This flat panel closes the rear of a small classroom robot and ties its mudguards, battery case and controller together; 5,000 are needed a year. Measured from its middle, with x across and y to the rear, edge clips for 1.6 mm plate put 2 mm pins at x = ±12 and ±20, y = -28, and at x = ±20, y = 4 and 12, and each clip has room for 3.3 mm of plate outside its pins. Below, the battery case takes M3 screws at x = ±8, y = 24.5; above, the controller stands on pressed-in M3 standoffs with knurled shanks for 4.2 mm holes at (±16, -20.5) and (±12.5, 16.5). A pupil may lift the whole robot by one mudguard, which puts 7.5 N some 62 mm outside the side pins. Mass should be low.

The panel is flat, its thickness is set by the clips, and it must hold knurled standoffs. FR4, drilled and routed by a board house, does that without a mould. The outline is 46 x 62 mm, which leaves 3 mm outside the pins, inside the clips' 3.3.

Pin holes are 2.2 mm. They run along the whole front edge and most of both sides on an 8 mm pitch, so the clips can also sit elsewhere. Screw holes are 3.2 mm and standoff holes 4.2.

A window of 30 x 27 mm saves mass. It stays 2.9 mm clear of the standoff holes. If the strip behind the window took the whole lift, its weakest section, 15.3 mm wide and 7.5 mm inside the side pins, would see 7.5 × 69.5 / 6.5 = 80 MPa, well within FR4's strength. Corners are rounded to 1.5 mm outside and 2 mm in the window.

The model, in build123d:

```python
"""Roof."""

from collections import namedtuple
from math import radians, sin
from build123d import *

MODULE = 16
GRID = MODULE / 2
PLATE_T = 1.6
PLATE_HOLE = 2.2
PLATE_EDGE = 3  # from the outer holes to the edge
PLATE_CORNER, WINDOW_CORNER = 1.5, 2
M3_CLEAR = 3.2
Clip = namedtuple("Clip", "name bend reach outer inner seat dome foot")
OBTUSE = Clip("Obtuse", 45, 5.3, 9, 8, -1.2, 6.5, 5.3)
BUSH_HOLE = 4.2
CASE_Y = 128.5
CASE_SCREW = (8, 17.5)  # across, and from the front face
ROOF = (3, 4)
CONTROLLER_Y = -2
ROOF_WINDOW = (30, 27)
CONTROLLER_HOLES = [(s * x, y) for s in (-1, 1) for x, y in ((16, -18.5), (12.5, 18.5))]  # it fits one way round


def span(modules):
    """From a plate's middle to its outer holes."""
    return (modules * MODULE - GRID) / 2


def size(modules):
    return 2 * (span(modules) + PLATE_EDGE)


def row(count, pitch):
    return [(k - (count - 1) / 2) * pitch for k in range(count)]


SLANT = sin(radians(OBTUSE.bend))
NOSE_RISE = 2 * (span(2) + OBTUSE.reach) * SLANT
BACK_DROP = 2 * (span(1) + OBTUSE.reach) * SLANT
ROOF_Y = NOSE_RISE + 2 * span(3) + 3 * OBTUSE.reach + BACK_DROP + span(ROOF[1])
CASE_HOLES = [(x, CASE_Y + CASE_SCREW[1]) for x in row(2, 2 * CASE_SCREW[0])]

# Takes the clips of the back and the mudguards, lies on the battery case and carries the controller
across, along = ROOF
with BuildPart() as roof:
    with BuildSketch():
        RectangleRounded(size(across), size(along), PLATE_CORNER)
        with Locations(*[(x, -span(along)) for x in row(2 * across, GRID)],
                       *[(s * span(across), y) for s in (-1, 1) for y in row(2 * along, GRID)[2:]]):
            Circle(PLATE_HOLE / 2, mode=Mode.SUBTRACT)
        with Locations(*[(x, y - ROOF_Y) for x, y in CASE_HOLES]):
            Circle(M3_CLEAR / 2, mode=Mode.SUBTRACT)
        with Locations((0, CONTROLLER_Y)):
            RectangleRounded(*ROOF_WINDOW, WINDOW_CORNER, mode=Mode.SUBTRACT)
            with Locations(*CONTROLLER_HOLES):
                Circle(BUSH_HOLE / 2, mode=Mode.SUBTRACT)
    extrude(amount=PLATE_T)

result = roof.part
```
